- Cross wall in a tug's body, between the battery bay and the electrics behind it.
- Datum: floor below the drive axle, centre line; x rearward, z up.
- Front face at x = 283. Stands on a deck at z = 129, between side walls whose insides are 195 mm from the centre there.
- Carries on its rear face, all with M4 screws: controller on its heat sink (y = 125, z = 162 and 268); breaker (y = −95, z = 232 and 278); fuse holder (y = −125, z = 231 and 279); terminal block (z = 205, y = −162 and −98); relay (z = 165, y = −160 and −100).
- The handle column's socket, 100 wide, is welded to the rear face, and to the deck over a keel. A 250 N load on one side of the handle twists it sideways with 55 N·m. A 250 N push on the safety pad at the handle's end tips it forward with 160 N·m at the deck.
- Battery cases reach z = 289. Cables of 5 mm cross above the wall near y = ±115, under a cover at about z = 334.

A flat plate does both jobs: it is a mounting board for five units, and a shear wall that holds the column upright. The sideways moment acts in the plate's own plane, where it is 390 mm wide and very stiff. The forward moment acts across the plate, where it is thin and bends easily. That moment has to go mainly through the socket's weld to the deck and into the keel, so that weld must not be left out.

I choose 4 mm S235, laser-cut and welded to deck, walls and socket. That thickness gives an M4 thread nearly six turns, so the ten holes are tapped directly and nobody has to hold nuts on the battery side.

The top edge is at z = 294. That is 5 mm above the battery cases, and leaves about 40 mm under the cover for the cables to cross. The edge stays straight and free of holes, so that a push-on trim can protect the cables. Its corners are rounded by 2 mm. It is powder coated with the frame.

The model, in CadQuery:

```python
"""Partition."""

import cadquery as cq

SIDES = (-1, 1)  # the two screws of a pair, either side of its centre
FLOOR_T = 4
SHEET = 3
WALL = [(70, 157), (302, 202), (389, 202), (426, 155)]  # outside of a side wall in plan
FLOOR_Z = 125
PARTITION_X = 283
PARTITION_TOP = 294
DECK_Z = FLOOR_Z + FLOOR_T
Y, Z = (1, 0), (0, 1)  # directions on the partition
UNITS = {"Controller": 106, "Breaker": 46, "Terminal block": 64, "Fuse holder": 48, "Relay": 60}  # screw spacing


def wall_y(x):
    """Distance from the centre line to the outside of the slanted side wall at x."""
    return WALL[0][1] + (x - WALL[0][0]) * (WALL[1][1] - WALL[0][1]) / (WALL[1][0] - WALL[0][0])


# centre (y, z) of each unit and the direction of its screw pair
PLACES = {"Controller": (125, 215, Z), "Breaker": (-95, 255, Z), "Terminal block": (-130, 205, Y),
          "Fuse holder": (-125, 255, Z), "Relay": (-130, 165, Y)}
UNIT_SCREWS = [(y + i * along[0] * UNITS[name] / 2, z + i * along[1] * UNITS[name] / 2)
               for name, (y, z, along) in PLACES.items() for i in SIDES]

half = wall_y(PARTITION_X) - SHEET - 0.1
partition = (
    cq.Workplane("YZ", origin=(PARTITION_X, 0, (DECK_Z + PARTITION_TOP) / 2))
    .rect(2 * half, PARTITION_TOP - DECK_Z)
    .extrude(FLOOR_T)
    .edges("|X")
    .fillet(2)
)
screw_holes = (
    cq.Workplane("YZ", origin=(PARTITION_X - 1, 0, 0))
    .pushPoints(UNIT_SCREWS)
    .circle(4 / 2)
    .extrude(FLOOR_T + 2)
)

result = partition.cut(screw_holes)
```
